- Outermost cooling block on one side of a server heat sink, 5,000 a year.
- Datum: midway along the block at the base's top face; y along the air, z up, depth outward from the inner neighbour.
- Inner neighbour: fins with 1.4 mm gaps; air should divide evenly between the two.
- Three 6 mm pipes rise through the block from the base, in planes across its depth: from y = 0 to (0, 45), and from y = ±23 to (±37, 45). They are in place first; the block slides on over them, along its depth.
- Two straight 6 mm pipes cross it at (±22.5, 29) and heat it, as does the base.
- Screw heads and driver, 8 mm across, at y = ±53, depth 7.2 mm.
- Room: depth 12.2 mm, height 56.4 mm.
- Hands lift the 0.74 kg sink by the outer face, just under the top.

The screws limit the length. Their heads begin at y = 49, so fins 94 mm long end 2 mm short of them. Six fins of 0.4 mm at 1.8 mm pitch match the neighbour's gaps and take 10.8 mm of depth.

Three slots, 7 mm wide and open at the foot, follow the lean of the rising pipes and clear them by 0.5 mm a side, so the block can slide on. The two straight pipes get 6.2 mm collared holes for solder, with a paste pocket above. Between the slots every piece of foot keeps its flange, to be soldered to the base.

The fins are die-formed from 1050 aluminium, zipped together and nickel plated. The die shapes all six alike, which would leave the outer fin with a free 1.4 mm lip along the top, just where fingers grip. I mill that lip off before plating, together with the rims of the two pockets. The outer fin keeps its feet and two C-shaped collars.

The model, in FreeCAD:

```python
"""Left short fins. The roof ends flush with the outer fin; only its feet and two C-shaped collars stand out.

Drawn with x along the air, y up from the base and z outward from the inner neighbour.
"""

import FreeCAD as App
import Part
from FreeCAD import Vector
from math import atan2, degrees

GROOVE_DEPTH = 3.5
PIPE_D = 6
TALL_PIPES = [(-23, -37, 45), (0, 0, 45), (23, 37, 45)]  # bends on the left
SHORT_PIPES = [(-8.5, -22.5, 29), (8.5, 22.5, 29)]  # bends on the right
PIPES = TALL_PIPES + SHORT_PIPES
SOLDER_GAP = 0.1  # all round a pipe, in collars and grooves
LEG_AXIS = PIPE_D / 2 - GROOVE_DEPTH + SOLDER_GAP  # where a bend runs into its groove
FIN_T, FIN_PITCH, FIN_H, FIN_R = 0.4, 1.8, 55.5, 3
SHORT_FIN = 94
SIDE_COUNT = 6
OUTER_FACE = (SIDE_COUNT - 1) * FIN_PITCH + FIN_T  # of the left short fins
SLOT_W, COLLAR_D = 7, PIPE_D + 2 * SOLDER_GAP
POCKET_W, POCKET_H = 2.3, 5.8  # solder pocket, from the pipe's axis up
LOCK_ROWS = (-36, 0, 36)  # zipper locks: a tab with a window, between two slits
TAB_W, WINDOW_W, SLIT_W, SLIT_DEPTH = 4, 0.9, 0.5, 2 * FIN_T
SLITS = [row + side * (TAB_W + SLIT_W) / 2 for row in LOCK_ROWS for side in (-1, 1)]
SEAM_W, SEAM_DEPTH = 0.3, 0.08  # the seam that each flange leaves where it butts on the next fin's fold


def pipe_openings(points, d, depth, wall=0):
    """Round openings with the solder pocket above them; with a wall, the outside of their collars."""
    openings = []
    r = POCKET_W / 2 + wall
    for y, z in points:
        openings.append(Part.makeCylinder(d / 2 + wall, depth, Vector(y, z, 0)))
        top = z + POCKET_H - POCKET_W / 2
        sides = Part.makePolygon([
            Vector(y - r, top, 0),
            Vector(y - r, z, 0),
            Vector(y + r, z, 0),
            Vector(y + r, top, 0),
        ])
        arc = Part.Arc(Vector(y + r, top, 0), Vector(y, top + r, 0), Vector(y - r, top, 0)).toShape()
        pocket = Part.Face(Part.Wire(sides.Edges + [arc]))
        openings.append(pocket.extrude(Vector(0, 0, depth)))
    return openings[0].multiFuse(openings[1:]).removeSplitter()


def fin_blank(length, slotted):
    """A flat fin, with slots for the bends of the slotted pipes."""
    blank = Part.makeBox(length, FIN_H, FIN_T, Vector(-length / 2, 0, 0))
    corners = [
        edge for edge in blank.Edges
        if edge.BoundBox.YMin > FIN_H - 0.01 and edge.BoundBox.ZLength > FIN_T / 2
    ]
    blank = blank.makeFillet(FIN_R, corners)
    for foot, y, z in slotted:
        slot = Part.makeBox(SLOT_W, FIN_H, FIN_T, Vector(-SLOT_W / 2, -FIN_H, 0))
        angle = -degrees(atan2(y - foot, z - LEG_AXIS))
        slot.Placement = App.Placement(Vector(y, z, 0), App.Rotation(Vector(0, 0, 1), angle))
        blank = blank.cut(slot).cut(pipe_openings([(y, z)], SLOT_W, FIN_T))
    return blank.removeSplitter()


def fin_flanges(blank):
    """(from, to) of each foot flange and of each roof flange."""
    corners = [v for v in blank.Vertexes if abs(v.Z) < 1e-5]
    feet = sorted(v.X for v in corners if abs(v.Y) < 1e-5)
    windows = [row + side * WINDOW_W / 2 for row in LOCK_ROWS for side in (-1, 1)]
    ends = sorted([v.X for v in corners if abs(v.Y - FIN_H) < 1e-5] + windows)
    return list(zip(feet[::2], feet[1::2])), list(zip(ends[::2], ends[1::2]))


def fin_collars(slotted):
    return [pipe[1:] for pipe in PIPES if pipe not in slotted]


def zipped_fins(length, count, slotted=()):
    """Zipper fins in x, y, stacked along z. Flanges and collars reach the next fin."""
    # the zipper die locks each fin to the next; only the locks' slits and windows are drawn
    blank = fin_blank(length, slotted)
    feet, roof = fin_flanges(blank)
    depth = count * FIN_PITCH
    # the zipper die can't leave a collar a C, so it runs round the pocket too
    stack = pipe_openings(fin_collars(slotted), COLLAR_D, depth, FIN_T)
    parts = []
    for runs, y in ((feet, 0), (roof, FIN_H - FIN_T)):
        for start, end in runs:
            parts.append(Part.makeBox(end - start, FIN_T, depth, Vector(start, y, 0)))
    for i in range(count):
        parts.append(blank.translated(Vector(0, 0, i * FIN_PITCH)))
    stack = stack.multiFuse(parts).removeSplitter()
    stack = stack.cut(pipe_openings(fin_collars(slotted), COLLAR_D, depth))
    for x in SLITS:
        stack = stack.cut(
            Part.makeBox(SLIT_W, 2 * SLIT_DEPTH, depth, Vector(x - SLIT_W / 2, FIN_H - SLIT_DEPTH, 0))
        )
    for i in range(count):
        corner = Vector(-length / 2, FIN_H - SEAM_DEPTH, (i + 1) * FIN_PITCH - SEAM_W)
        stack = stack.cut(Part.makeBox(length, 2 * SEAM_DEPTH, SEAM_W, corner))
    return stack


beyond_outer_fin = Part.makeBox(SHORT_FIN, FIN_H, FIN_PITCH, Vector(-SHORT_FIN / 2, FIN_T, OUTER_FACE))
for y, z in fin_collars(TALL_PIPES):
    beyond_outer_fin = beyond_outer_fin.cut(
        Part.makeCylinder(COLLAR_D / 2 + FIN_T, FIN_PITCH, Vector(y, z, OUTER_FACE))
    )

result = zipped_fins(SHORT_FIN, SIDE_COUNT, TALL_PIPES).cut(beyond_outer_fin).removeSplitter()
Part.show(result)
```
